This part closes the motor space of a robot joint and holds the rear bearing of its shaft, which turns at 3,030 rpm. From the housing's seat face, bored Ø60.04, the 37 × 7 mm bearing reaches from 2.1 mm below to 4.9 mm above; a wave spring, 1.6 mm high at work, must press on its outer ring with 60 N. Windings end 2.5 mm below the seat, a Ø28 washer turns 8 mm above it, and the housing's wall is Ø82.5; M3 studs pass at radius 37.5 mm (60°, 180°, 300°), a sliding Ø3.9 pin at radius 35 mm (135°), and wire bundles up to 4 mm thick near the wall at 0° and 240°, the second in a guide on two Ø2.2 pegs 21.2 mm apart, at radius 36.55 mm. We build 5,000 a year.

Everything that matters here is concentric: the pilot in the housing and the bearing's seat. Both are turned from 6061 bar, and the holes and notches follow.

A pilot of Ø59.98, 1.5 mm deep, centres the plate with 0.06 mm of play and stays 1 mm clear of the windings. The plate is 3 mm thick and Ø81.5, so it drops past the wall. The bearing and its spring need more depth than that, so a hub rises to 7.5 mm above the seat, 0.5 mm under the turning washer. A lip 1 mm thick at its top reaches 2.5 mm inward and takes the spring's 60 N.

The pin gets a Ø4.5 hole, so that the plate never touches it and the housing alone guides it. Two notches, 16.2 mm wide and open to the edge, let the wires pass along the wall. The guide's peg holes flank the one at 240°.

CAD program (CadQuery, mm):

```python
"""Large rear plate. z is the shaft's axis; the housing's seat face lies at z = 8.5, and the windings below it."""

import math
import cadquery as cq

SLIP = 0.04
CLEAR = {2: 2.4, 2.5: 2.9, 3: 3.4, 4: 4.5, 5: 5.5, 6: 6.6}
SLEEVE_WALL = 2.5
POST_ANGLES = (60, 180, 300)
BRAKE_ANGLE = 135
LEAD_ANGLE = 240
PLATE, PLATE_PILOT, PLATE_HUB = 3, 1.5, 7.5  # rear plate
PIN_D = 4
CLIP_PEG_D = 2.2


class Size:
    """One size of joint: its named sizes, and the heights along its axis that follow from them."""

    def __init__(self, d, nose, band, post_r, post_m, wall, flange, gear_length,
                 stator, stack, coil, bearing, pin_r, plate_d):
        self.post_r, self.post_m = post_r, post_m
        self.stator, self.bearing = stator, bearing
        self.pin_r, self.plate_d = pin_r, plate_d
        self.r = d / 2
        self.face = -nose - band  # of the output flange
        self.ring_z = self.face + flange
        self.seat = self.ring_z + gear_length
        self.front_bearing_z = self.seat + 2.5
        self.hub_z = self.front_bearing_z + bearing[2]
        self.stack_z = self.hub_z + 1 + coil
        self.deck = self.stack_z + stack + coil + 1 + PLATE_PILOT  # the rear plate's seat
        self.sleeve_r = stator / 2 + SLEEVE_WALL
        self.way_r = (self.sleeve_r + self.r - wall) / 2  # wires pass between sleeve and wall
        self.notch_half = 0.09 * d


LARGE = Size(d=90, nose=56, band=10, post_r=37.5, post_m=3, wall=3.2,
             flange=13, gear_length=26.5,
             stator=60, stack=13, coil=4.5,
             bearing=(25, 37, 7), pin_r=35, plate_d=81.5)


def polar(r, degrees):
    return (r * math.cos(math.radians(degrees)), r * math.sin(math.radians(degrees)))


def wire_notches(j, angles=(0, LEAD_ANGLE)):
    """Where the two wire bundles pass the plate."""
    notch = (
        cq.Workplane("XY")
        .box(15, 2 * j.notch_half, PLATE, centered=(True, True, False))
        .edges("|Z").fillet(3.5)
        .translate((j.sleeve_r + 7, 0, j.deck))
    )
    notches = cq.Workplane("XY")
    for a in angles:
        notches = notches.add(notch.rotate((0, 0, 0), (0, 0, 1), a))
    return notches.combine()


def guide_pegs(j):
    """On both sides of the notch for the motor's leads."""
    r, y = j.way_r - 0.6, j.notch_half + 2.5
    return [polar(r, LEAD_ANGLE + side * math.degrees(math.asin(y / r))) for side in (-1, 1)]


def rear_plate_section(j):
    pilot, seat, top = (j.stator - SLIP / 2) / 2, j.bearing[1] / 2, j.deck + PLATE_HUB
    bottom, back, rim = j.deck - PLATE_PILOT, j.deck + PLATE, j.plate_d / 2
    return (
        cq.Workplane("XZ")
        .moveTo(seat, bottom + 0.4)
        .lineTo(seat + 0.4, bottom)
        .lineTo(pilot - 0.4, bottom)
        .lineTo(pilot, bottom + 0.4)
        .lineTo(pilot, j.deck)
        .lineTo(rim - 0.3, j.deck)
        .lineTo(rim, j.deck + 0.3)
        .lineTo(rim, back - 0.3)
        .lineTo(rim - 0.3, back)
        .lineTo(seat + 2.5 + 1, back)
        .tangentArcPoint((-1, 1))
        .lineTo(seat + 2.5, top - 0.4)
        .lineTo(seat + 2.5 - 0.4, top)
        .lineTo(seat - 2.5, top)
        .lineTo(seat - 2.5, top - 1)
        .lineTo(seat, top - 1)
        .close()
    )


def make_rear_plate(j):
    return (
        rear_plate_section(j)
        .revolve(360, (0, 0), (0, 1))
        .cut(wire_notches(j))
        .copyWorkplane(cq.Workplane("XY", origin=(0, 0, j.deck + PLATE)))
        .pushPoints([polar(j.post_r, a) for a in POST_ANGLES])
        .hole(CLEAR[j.post_m], PLATE)
        .pushPoints([polar(j.pin_r, BRAKE_ANGLE)])
        .hole(CLEAR[PIN_D], PLATE)
        .pushPoints(guide_pegs(j))
        .hole(CLIP_PEG_D, PLATE)
    )


result = make_rear_plate(LARGE)
```
